- Closes the back of a robot's elbow, behind a motor that sticks out of it.
- Datum: the elbow's swivel axis. Distances run backward and up from it.
- Elbow: a flat rear face 47 mm back, 98 mm wide, from 41 mm below to 96 mm above the axis. It has four M4 threads, 10.5 mm deep, 37 mm either side of the middle, at 81 mm above and 26 mm below.
- Motor: its 36 mm round end reaches 71 mm back, centred 7 mm below the axis.
- A cable bundle curves to 64 mm back.
- The elbow swings through 275° inside a fork with 102 mm between its inner lugs and a floor 112 mm from the axis.
- Gasket: 1 mm rubber, squeezed to 0.8 mm.
- Must stay tight in coolant and under 1 m of water.
- Yearly need: 10,000.

The motor ends 24 mm behind the elbow's face, so a flat lid won't do and the cover becomes a dome. Its back lies 83 mm from the axis, with 10 mm free behind the motor.

The fork shapes the rest. A square box of that depth and full height would have its top corner √(83² + 96²) = 127 mm from the axis, and would hit the fork's floor at 112 mm. I round the back down to 50 mm above the axis, which keeps every point within about 107 mm. The width starts at 98 mm, between the lugs, and narrows to 74 mm at the back.

The form opens toward its rim and draws straight off a core, so it is a pressure die casting in A380 with walls of about 2 mm, and about 3 mm in the sloping top. Four deep pockets run in from the back, so that M4 × 16 screws clamp 6 mm of metal near the rim. Collars 0.8 mm high set the gasket's squeeze.

CAD program (CadQuery, mm):

```python
"""Elbow cover."""

import math
import cadquery as cq

COVER_WALL = 2
GASKET = 0.8
COLLAR = {3: 5.8, 4: 6.6}  # a collar round each screw sets the squeeze, and the gasket passes inside it
DRAFT = 1.5
ELBOW_SEAT = -47
ELBOW_HALF = 49
ELBOW_BACK = [(-83, -27, 50, 37, 4.5), (-79, -32, 60, 42, 4.8), (-70, -36, 74, 46, 5), (-58, -39, 88, 48.5, 5.5), (ELBOW_SEAT - GASKET, -41, 96, ELBOW_HALF, 5.5)]
ELBOW_SCREWS = [(37, 81, 50), (-37, 81, 130), (-37, -26, 230), (37, -26, 310)]
CLEAR = {2.5: 2.9, 3: 3.4, 4: 4.5, 5: 5.5, 6: 6.6, 10: 11, 12: 13.5}
HEAD = {2.5: (4.5, 2), 3: (5.5, 2.5), 4: (7, 3), 5: (8.5, 4), 6: (10, 5), 10: (16, 8), 12: (18, 10)}  # ISO 4762: diameter, key
SLOPE = math.tan(math.radians(DRAFT))


def polar(r, angle, u=0, v=0):
    return u + r * math.cos(math.radians(angle)), v + r * math.sin(math.radians(angle))


def section(x, z0, z1, half, n):
    """The outline across X at x. n: 2 an ellipse, 6 nearly square. Both halves lean in from the middle by the draft, to match the elbow's outline."""
    z, wide, lean, edges = (z0 + z1) / 2, (z1 - z0) / 2, SLOPE * half, []
    for side in (-half, half):
        turns = [k * math.pi / 400 for k in range(401)]
        rise = [abs(math.sin(t)) ** (2 / n) if 0 < k < 400 else 0 for k, t in enumerate(turns)]
        fine = [cq.Vector(x, side * r, z + (wide - lean * r) * math.copysign(abs(math.cos(t)) ** (2 / n), math.cos(t))) for t, r in zip(turns, rise)]
        run = [0]
        for a, b in zip(fine, fine[1:]):
            run.append(run[-1] + (b - a).Length)
        points = [fine[0]]
        for k in range(1, 12):
            s = run[-1] * k / 12
            i = sum(length <= s for length in run) - 1
            points.append(fine[i] + (fine[i + 1] - fine[i]) * ((s - run[i]) / (run[i + 1] - run[i])))
        points.append(fine[-1])
        ways = [cq.Vector(0, way * side, -lean).normalized() * (run[-1] / 12) for way in (1, -1)]
        edges.append(cq.Edge.makeSpline(points, tangents=ways, parameters=list(range(13)), scale=False))
    return cq.Wire.assembleEdges(edges)


def even(rows):
    """Rows at even steps, on curves that pass through the given ones and never overshoot them."""
    steps = [math.hypot(b[0] - a[0], max(abs(v - u) for u, v in zip(a[1:4], b[1:4]))) for a, b in zip(rows, rows[1:])]
    rates = [[(v - u) / h for u, v in zip(a, b)] for a, b, h in zip(rows, rows[1:], steps)]
    slopes = [rates[0], *([2 * p * q / (p + q) if p * q > 0 else 0 for p, q in zip(a, b)] for a, b in zip(rates, rates[1:])), rates[-1]]
    out, count = [], max(round(sum(steps) / 15), 10)
    for i in range(count):
        s, k = i * sum(steps) / (count - 1), 0
        while k < len(steps) - 1 and s > steps[k]:
            s, k = s - steps[k], k + 1
        t, h = s / steps[k], steps[k]
        out.append([(1 + 2 * t) * (1 - t) ** 2 * a + t * (1 - t) ** 2 * h * p + t * t * (3 - 2 * t) * b + t * t * (t - 1) * h * q
                    for a, b, p, q in zip(rows[k], rows[k + 1], slopes[k], slopes[k + 1])])
    return out


def body(rows, wall=0):
    """A smooth solid through the rows; with wall, the room inside it."""
    near = [(rows[max(k - 1, 0)], rows[min(k + 1, len(rows) - 1)]) for k in range(len(rows))]
    inset = [[wall * min(math.hypot(1, (b[i] - a[i]) / (b[0] - a[0])), 2) for i in (1, 2, 3)] for a, b in near]
    rows = [[r[0], r[1] + d[0], r[2] - d[1], r[3] - d[2], r[4]] for r, d in zip(rows, inset)]
    return cq.Workplane(obj=cq.Solid.makeLoft([section(*r) for r in even(rows)]))


COVER_FLOOR = {3: 4, 4: 6}  # under the head of a cover's screw
ELBOW_RIM = cq.Plane(origin=(ELBOW_SEAT - GASKET, 0, 0), xDir=(0, -1, 0), normal=(-1, 0, 0))


def notch(screw, m, levels):
    """A loft of the band round a screw's head and its way out, through levels (height above the rim, growth)."""
    u, v, angle = screw
    out = polar(16, angle, u, v)
    wires = []
    for height, grow in levels:
        r, out_r = HEAD[m][0] / 2 + 0.5 + grow, HEAD[m][0] / 2 + 1.5 + grow
        turn = math.degrees(math.acos((r - out_r) / 16))
        wires.append(
            cq.Workplane(ELBOW_RIM)
            .workplane(offset=height)
            .moveTo(*polar(r, angle + turn, u, v))
            .threePointArc(polar(r, angle + 180, u, v), polar(r, angle - turn, u, v))
            .lineTo(*polar(out_r, angle - turn, *out))
            .threePointArc(polar(out_r, angle, *out), polar(out_r, angle + turn, *out))
            .close()
            .val()
        )
    return cq.Workplane(obj=cq.Solid.makeLoft(wires, True))


M = 4
HEIGHT = 37
spread = 1.5 * HEIGHT * SLOPE

room = body(ELBOW_BACK, COVER_WALL - 0.3).translate((COVER_WALL, 0, 0))
for screw in ELBOW_SCREWS:
    room = room.cut(notch(screw, M, [(-3, COVER_WALL - 0.4), (HEIGHT, COVER_WALL + spread)]))

cover = body(ELBOW_BACK).cut(room)

# the open pockets and the cored holes of the rim screws
for screw in ELBOW_SCREWS:
    depth = COVER_FLOOR[M] + 1
    at = ELBOW_RIM.toWorldCoords((screw[0], screw[1], 0))
    hole = cq.Solid.makeCone(CLEAR[M] / 2, (CLEAR[M] + 0.5) / 2, depth, at, ELBOW_RIM.zDir)
    cover = cover.cut(notch(screw, M, [(COVER_FLOOR[M], 0), (HEIGHT, spread)]))
    cover = cover.cut(cq.Workplane(obj=hole))

collar = (
    cq.Workplane("XZ")
    .polyline([
        (CLEAR[M] / 2, 0),
        (CLEAR[M] / 2 + GASKET * SLOPE, -GASKET),
        (COLLAR[M] / 2 - GASKET * SLOPE, -GASKET),
        (COLLAR[M] / 2, 0),
    ])
    .close()
    .revolve(360, (0, 0, 0), (0, 1, 0))
    .val()
)
for u, v, _ in ELBOW_SCREWS:
    cover = cover.union(cq.Workplane(obj=collar.moved(cq.Location(ELBOW_RIM) * cq.Location((u, v, 0)))))

result = cover
```
